A manipulator's arm swings round its mast and must end its travel softly. A post on the arm meets a rubber buffer, and this piece holds the buffer's pin out from the mast.

Datum: middle of a flat mast face, 177.8 mm wide; heights from the mast's top.

- Pin: hardened, 20 m6 × 60, upright, 144.2 mm out from the face. The buffer on it is 50 mm across and 36 mm long, its top level with the mast's top.
- The post's end sweeps past 27 mm below the mast's top; stay under it.
- The mast's top is a round cap, 260 mm across and 25.4 mm thick, which stands 41 mm out over the face.
- Blow: 11 kN sideways, either way, at the buffer.
- Three M12 screws, heads 18 mm, pass upward with their driver at (20.7, −27.3), (23.8, 7.9) and (15.9, 42.3), out and sideways.
- Twelve a year.

The blow comes sideways at the end of a 144 mm arm, so the ear is a flat plate that lies in the plane of the blow. It tapers from 130 mm at the mast to a 25 mm radius round the pin. Its top lies 36 mm below the mast's top, directly under the buffer and 9 mm clear of the post.

Three 19 mm holes let the screws and driver through. They weaken the wide end, so I check there: 11 kN × 124 mm gives 1.36 kNm, and with all three holes taken in one line the stress is about 41 MPa. Plate 25.4 mm thick also gives the pin a long seat.

S355 welds to the mast. The cap leaves 10.6 mm above the ear, too little for a torch, so the seams run along the underside and up both ends. Their throat is 4 mm, as a 5.7 mm leg still stays off the nearest screw hole, 6.4 mm from the face. At the mast 11 kN × 144 mm gives 1.59 kNm, which bends these seams at about 65 MPa. The ear's outline is plasma-cut. Its three 19 mm holes are drilled, since plasma tapers a hole that is narrower than the plate is thick, and the screw heads have only 0.5 mm a side. Then the ear is tumbled. The pin's hole is reamed after welding, 0.03 mm under size, so that the pin is pressed in and stays upright.

The model, in FreeCAD:

```python
"""Shoulder stop ear. x runs out from the mast's face, y to the left as one looks out; z = 0 is the ear's underside, 61.4 mm below the mast's top."""

import math
import FreeCAD as App
import Part
from FreeCAD import Vector


def polar(radius, degrees):
    return radius * math.cos(math.radians(degrees)), radius * math.sin(math.radians(degrees))


def quartered(pcd, angles, start=0):
    return [polar(pcd / 2, start + angle + 90 * k) for k in range(4) for angle in angles]


def shifted(points, centre):
    return [(x + centre[0], y + centre[1]) for x, y in points]


def slope_of(start, end):
    return math.degrees(math.atan2(end[1] - start[1], end[0] - start[0]))


def turned_by(point, degrees):
    return polar(math.hypot(*point), slope_of((0, 0), point) + degrees)


T19 = 19.05
T25 = 25.4
DOWEL_GRIP = 0.03  # holes that hold a dowel are reamed so much under size
SWING_POSE, SWING_MIDDLE = -86, -90
MAST = 177.8
SHOULDER_PCD = 226
SHOULDER_SCREWS = (-18, 0, 18)  # their angles in each quarter
KEY_HOLE, KEY_HOLES = 19, quartered(SHOULDER_PCD, SHOULDER_SCREWS, SWING_POSE)  # the housing's screws and their driver pass up through them, beside the mast
CALIPER_AT = 217
CALIPER_W = 60
PEG_D = 50
PEG_PIN = 20
SHOULDER_EAR_ROOT = 130
SHOULDER_STOP = (CALIPER_AT + T19 / 2, (CALIPER_W + PEG_D) / 2)  # where the pin stands, seen from the bar that touches its buffer


def holes(shape, points, diameter, thickness):
    return shape.cut([Part.makeCylinder(diameter / 2, thickness + 2, Vector(x, y, -1)) for x, y in points])


def lug(reach, radius, foot, eye, thickness):
    # the sides run from the foot's corners tangent to the round end
    side = slope_of((0, -foot), (reach, 0)) - math.degrees(math.asin(radius / math.hypot(reach, foot)))
    x, y = polar(radius, side - 90)
    right, left = Vector(reach + x, y, 0), Vector(reach + x, -y, 0)
    low, high = Vector(0, -foot, 0), Vector(0, foot, 0)
    outline = Part.Wire([
        Part.LineSegment(low, right).toShape(),
        Part.Arc(right, Vector(reach + radius, 0, 0), left).toShape(),
        Part.LineSegment(left, high).toShape(),
        Part.LineSegment(high, low).toShape(),
    ])
    part = Part.Face(outline).extrude(Vector(0, 0, thickness))
    return holes(part, [(reach, 0)], eye, thickness)


def key_holes_beside(turn, across, half):
    """Those that fall on a plate which stands out from a face of the mast."""
    points = shifted([turned_by(point, -turn) for point in KEY_HOLES], (-MAST / 2, -across))
    return [(x, y) for x, y in points if x > 0 and abs(y) < half]


SHOULDER_PEG, SHOULDER_EAR_HOLES = (math.hypot(*SHOULDER_STOP) - MAST / 2, 0), key_holes_beside(SWING_MIDDLE + 180, 0, SHOULDER_EAR_ROOT / 2)


def make_shoulder_stop_ear():
    ear = lug(SHOULDER_PEG[0], PEG_D / 2, SHOULDER_EAR_ROOT / 2, PEG_PIN - DOWEL_GRIP, T25)
    return holes(ear, SHOULDER_EAR_HOLES, KEY_HOLE, T25)


result = make_shoulder_stop_ear()
Part.show(result)
```
